A toy robot's gripper lever turns on a 5 mm plastic cross shaft, and one of these at each end keeps the shaft from sliding out of its brackets; with two in a robot, 200,000 are needed a year. The shaft has a groove at each end, 3.8 mm in diameter and 3.6 mm wide, which begins 0.7 mm outside a bracket lug of 5 mm radius. A child fits the part with a thumb, square to the shaft and without tools, and must be able to take it off again; the lever puts no steady end load on it, only the knocks of handling.

Thumb fitting asks for a snap and something broad to press on. The part is therefore a fork with a round button on its back, moulded in acetal so that the arms can spring.

The fork is 3.4 mm thick and has 0.2 mm of play in the groove. Its bore is 3.85 mm, so it sits on the 3.8 mm groove without squeezing it. The throat is 3.0 mm wide, and each arm must give 0.4 mm to let the shaft past. A flared mouth, 4.4 mm wide, finds the shaft first. Behind the bore a slot 2.6 mm wide runs toward the button; it lengthens the arms, which would otherwise be too stiff to open.

The button is 11.5 mm across and 1.8 mm thick. It begins 5 mm from the shaft's axis, just behind the lug's round, and its overhanging edge gives a fingernail a hold for removal.

CAD program (build123d, mm):

```python
"""Shaft clip."""

import math
from build123d import *

DRAFT = 0.6
BARB = 0.4
CROSS_D = 5
CROSS_GROOVE = (20.2, 23.8)


def disc(d, at=(0, 0)):
    with BuildSketch() as sketch:
        with Locations(at[:2]):
            Circle(d / 2)
    return sketch.sketch


def outline(corners):
    """A polygon; a third number rounds that corner."""
    if sum(a[0] * b[1] - b[0] * a[1] for a, b in zip(corners, [*corners[1:], corners[0]])) < 0:
        corners = corners[::-1]
    with BuildSketch() as sketch:
        Polygon(*[c[:2] for c in corners], align=None)
        for c in corners:
            if len(c) > 2:
                fillet(sketch.vertices().sort_by_distance((c[0], c[1], 0))[0], c[2])
    return sketch.sketch


def box(x0, x1, y0, y1, r=0):
    return outline([(x, y, r)[: 3 if r else 2] for x, y in ((x0, y0), (x1, y0), (x1, y1), (x0, y1))])


def prism(sketch, a, b, on=Plane.XY, draft=None, edge=0, bevel=0):
    """Solids from level a to level b that narrow toward b if they are over 3 deep; edge rounds and bevel chamfers that end."""
    draft = DRAFT * (abs(b - a) > 3.001) if draft is None else draft
    way, solids = on.z_dir * math.copysign(1, b - a), []
    for face in [f for s in (sketch if isinstance(sketch, list) else [sketch]) for f in s.faces()]:
        solid = Solid.extrude(on.offset(a).location * face, way * abs(b - a))
        if draft:
            solid = solid.draft([f for f in solid.faces() if abs(f.normal_at().dot(way)) < 0.01], Plane(on.offset(a).origin, z_dir=way), draft)
        if edge or bevel:
            rim = max(solid.faces(), key=lambda f: f.center().dot(way)).outer_wire().edges()
            solid = solid.fillet(edge, rim) if edge else solid.chamfer(bevel, None, rim)
        solids.append(solid)
    return solids


def pad(sketch, a, b, **how):
    add(prism(sketch, a, b, **how))


def pocket(sketch, a, b, **how):
    add(prism(sketch, a, b, **how), mode=Mode.SUBTRACT)


def two_sided(sketch, a, parting, b, mode=Mode.ADD, **how):
    """A feature with draft to both sides of its parting."""
    add([p.fuse(q) for p, q in zip(prism(sketch, parting, a, **how), prism(sketch, parting, b, **how))], mode=mode)


def seat(sketch, a, b, **how):
    """A bore without draft."""
    pocket(sketch, a, b, draft=0, **how)


neck, half = CROSS_D - 1.2, (CROSS_GROOVE[1] - CROSS_GROOVE[0]) / 2 - 0.1
with BuildPart() as part:
    two_sided(box(5, 6.8, -7, 7), -6, 0, 6)
    add(prism(disc(11.5), 4, 8, on=Plane.YZ, draft=0), mode=Mode.INTERSECT)
    pad(outline([(5.5, -4.2), (5.5, 4.2), (-3.6, 3.6, 0.8), (-3.6, -3.6, 0.8)]), -half, half, draft=0)
    seat(disc(neck + 0.05) + outline([(-1.2, -neck / 2 + BARB), (-1.2, neck / 2 - BARB), (-3.7, neck / 2 + 0.3), (-3.7, -neck / 2 - 0.3)]) + box(0, 4.6, -1.3, 1.3), -half, half)

result = part.part
```
